A bench press carries its bed on two loose pins, one at each side post, which the user pulls out and pushes in from the rear to change the bed's height. Measured forward from the outer face of the bed's rear web, each pin passes through 15 mm holes in that web (0 to 5 mm), the post's walls (6 to 10 and 84 to 88 mm) and the front web (89 to 94 mm); the bed's flanges stand 30 mm out beyond both webs, with their undersides 9 mm above the holes' axis. At worst the webs press down and the post's walls hold up with 16.5 kN at each end of the pin, more if the work is off centre; it lives in damp, oily garages, and 8,000 are needed a year.

The pin bends between web and post wall, whose middles are 5.5 mm apart. A 14 mm shank sees 16,500 N x 5.5 mm / 269 mm³ = 337 MPa. Structural steel with a yield of 355 MPa would leave nothing for off-centre work, so I use 42CrMo4 bar, bought hardened and tempered, which yields at about twice the stress. In 15 mm holes the shank slides by hand.

It is turned from 16 mm bar, and the grip keeps the bar's diameter. That is too big for the hole, so the shoulder stops on the web and sets the depth. It must also stay clear of the flange: when the bed rests on the pin, the shank lies 0.5 mm above the axis of the web's hole, and the grip's top comes to 0.5 + 8 = 8.5 mm, which leaves 0.5 mm. A 17 mm grip would come to 9 mm, just where the flange is. A flange a little thick would then bear on the grip and load the pin further out than the 5.5 mm above. The grip is 55 mm long and stands 25 mm past the flanges for the fingers.

The shank is 112 mm long. It can slip back 16 mm and still fill the front web, and its end stays inside the front flanges. A 1.5 mm chamfer leads it through the four holes. It is blackened and kept oiled.

The part in OpenSCAD (millimetres):

```openscad
// Bed pin. Its grip stands out past the bed's flanges, and its shoulder on the web sets its depth.

$fn = 96;

pin_d = 14;
pin_len = 112;
pin_chamfer = 1.5;
pin_grip_d = 16;  // stops on the web's 15 mm hole, and clears the flange by 0.5 with the bed resting on the pin
pin_grip = 55;

// Half profile: radius along x, height along y
rotate_extrude()
    polygon([
        [0, -pin_grip],
        [pin_grip_d / 2 - pin_chamfer, -pin_grip],
        [pin_grip_d / 2, -pin_grip + pin_chamfer],
        [pin_grip_d / 2, 0],
        [pin_d / 2, 0],
        [pin_d / 2, pin_len - pin_chamfer],
        [pin_d / 2 - pin_chamfer, pin_len],
        [0, pin_len]
    ]);
```
